- Holds both eyes and all four eyelids of a robot head as one unit that can be set up on the bench.
- Datum: midway between the eyes, on their common tilt axis; x sideways, -y forward, z up; mm. Eyes at x = ±31.
- A 3 mm steel axle, 35 long, lies on the tilt axis and must not turn. A rocker fills x = ±3.9 on it; lid hubs begin at x = ±7.95.
- Nose bridge to mount on: 16 wide, y = -5 to 3, top at z = -32; screws of 2.2 mm enter its front at x = ±4.5, z = -38.
- At each outer corner a small plate carries the lids' outer pin. It needs a flat face at x = ±46.7 and 2.2 mm screws at y = 15, z = -12.5 and -20.5.
- The lids sweep a ball of radius 14.5 about each eye, and the cheek skin curves back outside x = ±31.
- Behind, a carriage with the eyes' servos tilts 25° each way about the axle. It reaches out to x = ±41. At full tilt a key on it, at x = ±2, comes forward to y = 4.3 at z = -19, and the rest to y = 5.1 at z = -17.
- With both lid drives stalled, an outer pin takes 27 N.
- 100 a year, indoors.

Axle and outer pins belong on one piece, or the lids would bind whenever two mounts disagreed. I print it in PA12 powder and ream both axle posts in line to 3.0 mm.

The posts stand at x = 4.1 to 7.9, just between rocker and lid hubs. A screw from above, in a 7 mm boss on the left post, holds the axle. At the foot the frame hooks over the nose bridge, with a block on its top and a 2.5 mm flange down its front, so that two screws are enough.

An outrigger runs under each eye, 10 mm high and 8 mm deep. Its top is at z = -17, 2.5 mm clear of the lids. Its back, at y = 4, is over 1 mm clear of the tilting carriage, except in the middle of the frame, where the carriage's key comes within 0.3 mm, so I dress it there if a print rubs. With 27 N at its end, 39 mm out and 22 mm above its middle, bending and twist together bring the root to about 12 MPa. Outside the eye its front edge sweeps back to follow the cheek, and an upstand there gives the pin plate its flat face and 5.5 mm of screw depth. At full tilt the carriage passes the upstand's inner face, at x = ±41.2, with only 0.2 mm to spare, so I dress its top rear corner too if it rubs. Where the beam turns back it is only 3 mm wide and 10 mm high. The pin lies 22 mm above its middle, so the 27 N bend and twist it to some 25 MPa, about half of what PA12 bears.

CAD program (build123d, mm):

```python
"""Eye frame. Two posts carry the axle, and an outrigger under each eye carries the lids' outer pivot."""

from build123d import *

EYE_X, EYE_Y, EYE_Z = 31, -72, 254
EYE_R = 12.5
LID_GAP = 0.8
LID_IN = EYE_R + LID_GAP
PIVOT_D = 3
REAMED = PIVOT_D
PILOT_2 = 1.6
PILOT_22 = 1.75
CLEAR_22 = 2.5
PLAY = 0.2
NOSE_BRIDGE = (8, -77, -69, 198.5, 222)  # half width, y and z from, to
EYE_FLANGE = 2.5
EYE_POST = (4.1, 7.9)
LID_EAR_T = 1
LOWER_EAR, UPPER_EAR, PIVOT_PLATE_X = (LID_IN + k * (LID_EAR_T + PLAY) for k in range(3))
PIVOT_PLATE_KNEE = (15, -5)
PIVOT_PLATE_SCREWS = (-12.5, -20.5)
OUTRIGGER_IN, OUTRIGGER_Y, OUTRIGGER_Z, OUTRIGGER_SWEEP = 10.2, (-4, 4, 18.5), (-27, -17, -9), (0, 8.6)  # y: front, rear, post's rear; z: foot, top, post's top; x and y between which the front follows the cheek
AXLE_SCREW_X, AXLE_BOSS = sum(EYE_POST) / 2, 7
EYE_FRAME_SCREWS = [(4.5, 216), (-4.5, 216)]


def block(x0, x1, y0, y1, z0, z1, mode=Mode.ADD):
    with Locations(((x0 + x1) / 2, (y0 + y1) / 2, (z0 + z1) / 2)):
        Box(abs(x1 - x0), abs(y1 - y0), abs(z1 - z0), mode=mode)


def rod(a, b, d):
    """A round bar, boss or hole from a to b."""
    a, b = Vector(a), Vector(b)
    return Solid.make_cylinder(d / 2, (b - a).length, Plane(a, z_dir=b - a))


front, top = NOSE_BRIDGE[1] - EYE_Y, NOSE_BRIDGE[4] - EYE_Z
(fore, rear, end), (foot, beam, post), inner, outer = OUTRIGGER_Y, OUTRIGGER_Z, EYE_X + OUTRIGGER_IN, EYE_X + PIVOT_PLATE_X
with BuildPart() as frame:
    with BuildSketch(Plane.XY.offset(foot)):
        Polygon((0, fore), (EYE_X + OUTRIGGER_SWEEP[0], fore), (inner + 1, fore + 4.5), (outer, OUTRIGGER_SWEEP[1]), (outer, end), (inner, end), (inner, rear + 1), (inner - 1, rear), (0, rear), align=None)
    extrude(amount=beam - foot)
    block(inner, outer, OUTRIGGER_SWEEP[1] + 1, end, beam, post)
    add([rod((inner, PIVOT_PLATE_KNEE[0], z), (outer, PIVOT_PLATE_KNEE[0], z), PILOT_22) for z in PIVOT_PLATE_SCREWS], mode=Mode.SUBTRACT)
    mirror(about=Plane.YZ)
    for side in (1, -1):
        with BuildSketch(Plane.YZ.offset(side * EYE_POST[0])):
            Circle(4.2)
            Polygon((-4, 0), (front - EYE_FLANGE, top), (3, top), (4, 0), align=None)
        extrude(amount=side * (EYE_POST[1] - EYE_POST[0]))
    block(*EYE_POST, -2.4, 2.4, 0, AXLE_BOSS)
    block(-EYE_POST[1], EYE_POST[1], front, 3, top, top + 6)
    block(-EYE_POST[1], EYE_POST[1], front - EYE_FLANGE, front, top - 10, top + 6)
    add([rod((-10, 0, 0), (10, 0, 0), REAMED), rod((AXLE_SCREW_X, 0, 0), (AXLE_SCREW_X, 0, AXLE_BOSS), PILOT_2)], mode=Mode.SUBTRACT)
    add([rod((x, front - EYE_FLANGE, z - EYE_Z), (x, front, z - EYE_Z), CLEAR_22) for x, z in EYE_FRAME_SCREWS], mode=Mode.SUBTRACT)

result = frame.part
```
